This part joins a parallel air gripper to the tool flange of a small robot arm. Datum: the flange's axis, with x along the gripper.

- Flange to ISO 9409-1-50-4-M6: four M6 threads on a 50 mm circle, a centring recess 31.5 mm across and 6 deep, and a 6 mm pin hole on the same circle, midway between two threads. The flange is 63 mm across.
- Gripper: a flat back, 72 mm along x and 38 across, centred on the axis. M4 threads 8 mm deep at x = ±22; holes for 3 mm dowels, 4.5 deep, at x = ±11.
- The gripper's place must return when it is taken off and refitted.
- Load: 80 N sideways at the flange's face, and 0.75 kg of gripper and workpiece.
- Every millimetre of length takes reach from the wrist, so keep it short.
- 2,500 a year.

The gripper covers two of the flange's four threads if I turn the pattern so that the other two lie at y = ±25. There an M6 head, 10 mm across, clears the 38 mm body by 1 mm, so the tool comes off with two screws and the gripper stays on its adapter. Two M6 are plenty, as boss and pin take the 80 N sideways.

It is turned from 6061 bar: a disc 61 mm across and 4 mm thick, with a boss of 31.47 x 5 mm that centres in the recess and stops 1 mm short of its floor. An 11 mm hole runs through the middle.

The gripper's M4 screws enter from the flange side, countersunk, at x = ±22, just outside the boss. Its two dowels stand at ±11, where the boss backs the disc, so their holes can be 4 mm deep and still end blind. Only the disc's rim is painted; boss, holes and both flat faces are masked. The boss has just 0.03 mm of play across in the recess, and a coat of 0.03 mm a side would add 0.06 mm and keep it out. Paint under the screw heads would also creep and loosen them.

The part in build123d (millimetres):

```python
"""Gripper adapter."""

import math
from types import SimpleNamespace as Sizes
from build123d import *

LEAD_IN = 0.3
SEAT_LEAD_IN = 0.5
PITCH = {2.5: 0.45, 3: 0.5, 4: 0.7, 5: 0.8, 6: 1, 8: 1}
CLEAR = {2.5: 2.9, 3: 3.4, 4: 4.5, 5: 5.5, 6: 6.6}
CABLE_HOLE = 11
DOWEL_D = 3
DOWEL_L = 8
O_GROOVE_W = 1.5
TOOL_R = 25
TOOL_RECESS = 31.5
TOOL_PIN = 6
PIN_ANGLE = 45
ADAPTER_D, ADAPTER_T = 61, 4
ADAPTER_BOSS, GRIP_SCREW_X, GRIP_PIN_X = 5, 22, 11


def frame(origin, z_dir, x_dir=None):
    return Plane(origin, x_dir=x_dir, z_dir=z_dir).location


def point(place, *xyz):
    return (place * Pos(*xyz)).position


def way(place, *xyz):
    return point(place, *xyz) - place.position


def polar(r, angle, z=0):
    return (r * math.cos(math.radians(angle)), r * math.sin(math.radians(angle)), z)


def cone(r, z0, z1, slope=0.0, x=0, y=0, turn=0):
    """A round of radius r at z0 that grows by slope on its way to z1."""
    plane, h = Plane((x, y, z0), x_dir=polar(1, turn), z_dir=(0, 0, z1 - z0)), abs(z1 - z0)
    return Solid.make_cone(r, r + slope * h, h, plane) if slope else Solid.make_cylinder(r, h, plane)


def polygon(points, plane=Plane.XY):
    return plane * Face(Wire.make_polygon([(*p, 0) for p in points]))


def stepped(start, steps, inside=False):
    """The (r, z) line of a turned side from its steps (diameter, end), with a lead-in on each outer corner."""
    line, sign = [], -1 if inside else 1
    radii = [-sign * 1000, *(d / 2 for d, _ in steps), -sign * 1000]
    for k, (d, end) in enumerate(steps):
        r = d / 2
        lead, tail = (rise if rise < 0.7 else LEAD_IN for rise in (sign * (r - radii[k]), sign * (r - radii[k + 2])))
        line += [(r - sign * lead, start), (r, start + lead)] if lead > 0 else [(r, start)]
        line += [(r, end - tail), (r - sign * tail, end)] if tail > 0 else [(r, end)]
        start = end
    return list(dict.fromkeys((round(r, 4), round(z, 4)) for r, z in line))


def turned(start, outside, inside):
    return Solid.revolve(polygon(stepped(start, outside) + stepped(start, inside, True)[::-1], Plane.XZ), 360, Axis.Z)


def cut(kind, place, at, d, depth, through=True, over=0, lead=0, spare=1, run=(0, 0, 0)):
    """A machined round that starts at a point of a frame and goes depth along its z: seat (H7), pocket, slot, groove, mark, spot, drill, ream or tap.

    lead: the chamfer at its mouth; spare: how far the drill goes on beyond a reamer; run: from one end of a slot to the other."""
    return Sizes(kind=kind, at=point(place, *at), along=way(place, 0, 0, math.copysign(1, depth)), d=d, depth=abs(depth), through=through, over=over, spare=spare,
                 run=way(place, *run), lead=lead or {"seat": SEAT_LEAD_IN, "ream": LEAD_IN}.get(kind, 0))


def drilled_depth(c):
    return c.depth + (3 * PITCH[c.d] if c.kind == "tap" else c.spare if c.kind == "ream" else 0)


def drilled_d(c):
    return round(c.d - 0.2, 1) if c.kind == "ream" else round(c.d - (PITCH[c.d] - 0.001 if c.kind == "tap" else 0), 2)


def slot(c):
    mouth = Plane(c.at + c.run / 2, x_dir=c.run, z_dir=c.along)
    with BuildPart() as room:
        with BuildSketch(mouth):
            SlotCenterToCenter(c.run.length, c.d)
        extrude(amount=c.depth)
        if c.lead:
            with BuildSketch(mouth):
                SlotCenterToCenter(c.run.length, c.d + 2 * c.lead)
            extrude(amount=2 * c.lead, taper=45)
    return room.part


def machine(cuts):
    """Takes the cuts out of the piece that is being built."""
    for c in cuts:
        if c.kind == "slot":
            add(slot(c), mode=Mode.SUBTRACT)
            continue
        line = [(0, -c.over), (c.d / 2, -c.over), (c.d / 2, c.depth), (0, c.depth)]
        if c.kind == "groove":
            line = [((c.d + side * O_GROOVE_W) / 2, z) for side, z in ((-1, 0), (1, 0), (1, c.depth), (-1, c.depth))]
        if not c.through:
            r, end = drilled_d(c) / 2, drilled_depth(c)
            line[3:] = [(r, c.depth), (r, end), (0, end + r * math.tan(math.radians(20)))]
        add(frame(c.at, c.along) * Solid.revolve(polygon(line, Plane.XZ), 360, Axis.Z), mode=Mode.SUBTRACT)
        if c.lead:
            add(frame(c.at, c.along) * cone(c.d / 2 + c.lead + 0.05, -0.05, c.lead + 0.1, -1), mode=Mode.SUBTRACT)


def adapter_profile():
    return (-ADAPTER_BOSS, [(TOOL_RECESS - 0.03, 0), (ADAPTER_D, ADAPTER_T)], [(CABLE_HOLE, ADAPTER_T)])


def adapter_cuts():
    """Boss and pin suit ISO 9409-1-50-4-M6; two more pins place the gripper."""
    cuts = [cut("ream", Pos(), polar(TOOL_R, -PIN_ANGLE), TOOL_PIN, ADAPTER_T)]
    for side in (-1, 1):
        cuts += [cut("drill", Pos(), (0, side * TOOL_R, 0), CLEAR[6], ADAPTER_T),
                 cut("drill", Pos(), (side * GRIP_SCREW_X, 0, 0), CLEAR[4], ADAPTER_T, lead=(2.24 * 4 - CLEAR[4]) / 2),  # ISO 10642 M4
                 cut("ream", Pos(), (side * GRIP_PIN_X, 0, ADAPTER_T), DOWEL_D, -DOWEL_L / 2, through=False)]
    return cuts


with BuildPart() as adapter:
    add(turned(*adapter_profile()))
    machine(adapter_cuts())

result = adapter.part
```
